This is the part that melts in a 5.5 kV, 5 A fuse. It is wound right-handed at 8 mm pitch in 1.5 mm notches with floors at 9 mm diameter, on six ribs 1.4 mm wide and 60° apart; the middle of the core's length falls midway between two ribs. Brass caps, also 9 mm across, begin 59.5 mm from that middle and take its welded ends. It must survive a surge of 25 A²s, lose no more than 8 W warm, and in a 50 kA fault raise an arc voltage between 7.8 and 18 kV, where an arc in the surrounding sand gives 100 to 127 V/mm. A 0.76 mm tin ball will be melted on at its middle to part it on long overloads. Plan for 30,000 a year.

Between the caps the winding is about 440 mm long. If all of it arced, the voltage would pass 44 kV, so only part of it may be weak.

The part is a fine silver ribbon of 1 by 0.05 mm, notched from both edges in a die and coiled on its broad side. It has 43 necks of 0.4 by 2.6 mm, which give 112 mm of arc and 11 to 14 kV. A neck of 0.02 mm² melts at 80,000 × 0.02² = 32 A²s, and the full width only at 200.

The necks are 120° apart, each midway between two ribs, so the ribs touch only full-width ribbon. One neck lies exactly at the middle for the tin. The last two spans at each end are plain and lap the caps by 3.2 mm of length. The resistance is about 0.2 ohm, or 5 W cold at 5 A and an estimated 6.6 W warm.

CAD program (FreeCAD, mm):

```python
"""Element."""

import FreeCAD as App
import Part
from FreeCAD import Vector
from math import atan, cos, degrees, pi

CORE_D = 10
RIBS = 6
WINDING_D = 9
RIBBON_W, RIBBON_T, PITCH = 1, 0.05, 8
NECKS, NECK_W, NECK_L = 43, 0.4, 2.6
SPAN, PLAIN_SPANS = 2 * 360 / RIBS, 2  # degrees from neck to neck; spans without a neck at each end
SPANS, COIL_R = NECKS + 2 * PLAIN_SPANS, (WINDING_D + RIBBON_T) / 2
LEAD = atan(PITCH / (2 * pi * COIL_R))


def on_helix(angle):
    """The place that many degrees along the winding from its middle."""
    return App.Placement(Vector(0, 0, PITCH * angle / 360), App.Rotation(Vector(0, 0, 1), angle))


def band(width, thickness, angle):
    """A length of the winding's track, to each side of its middle."""
    coil = Part.makeHelix(PITCH, PITCH * angle / 360, (WINDING_D + thickness) / 2)
    r1, r2 = WINDING_D / 2, WINDING_D / 2 + thickness
    z = width / cos(LEAD) / 2
    profile = Part.makePolygon([
        Vector(r1, 0, -z), Vector(r2, 0, -z), Vector(r2, 0, z), Vector(r1, 0, z), Vector(r1, 0, -z)
    ])
    track = Part.BRepOffsetAPI.MakePipeShell(Part.Wire(coil))
    track.setBiNormalMode(Vector(0, 0, 1))
    track.add(profile)
    track.build()
    track.makeSolid()
    return track.shape().transformed(on_helix(-angle / 2).toMatrix())


plain, deep = band(RIBBON_W, RIBBON_T, SPAN), RIBBON_W / 2
y, z = NECK_L / 2, NECK_W / 2
notch = Part.Face(Part.makePolygon([
    Vector(0, -y, z),
    Vector(0, y, z),
    Vector(0, y + deep, z + deep),
    Vector(0, -y - deep, z + deep),
    Vector(0, -y, z),
])).extrude(Vector(CORE_D, 0, 0))
necked = plain
for turn in (0, 180):
    necked = necked.cut(notch.rotated(Vector(0, 0, 0), Vector(1, 0, 0), degrees(LEAD) + turn))

places = [on_helix(SPAN * (n - SPANS // 2)) for n in range(SPANS)]
element = [necked.transformed(p.toMatrix()) for p in places[PLAIN_SPANS:-PLAIN_SPANS]]
element += [plain.transformed(p.toMatrix()) for p in places[:PLAIN_SPANS] + places[-PLAIN_SPANS:]]

result = element[0].multiFuse(element[1:], 1e-4)
Part.show(result)
```
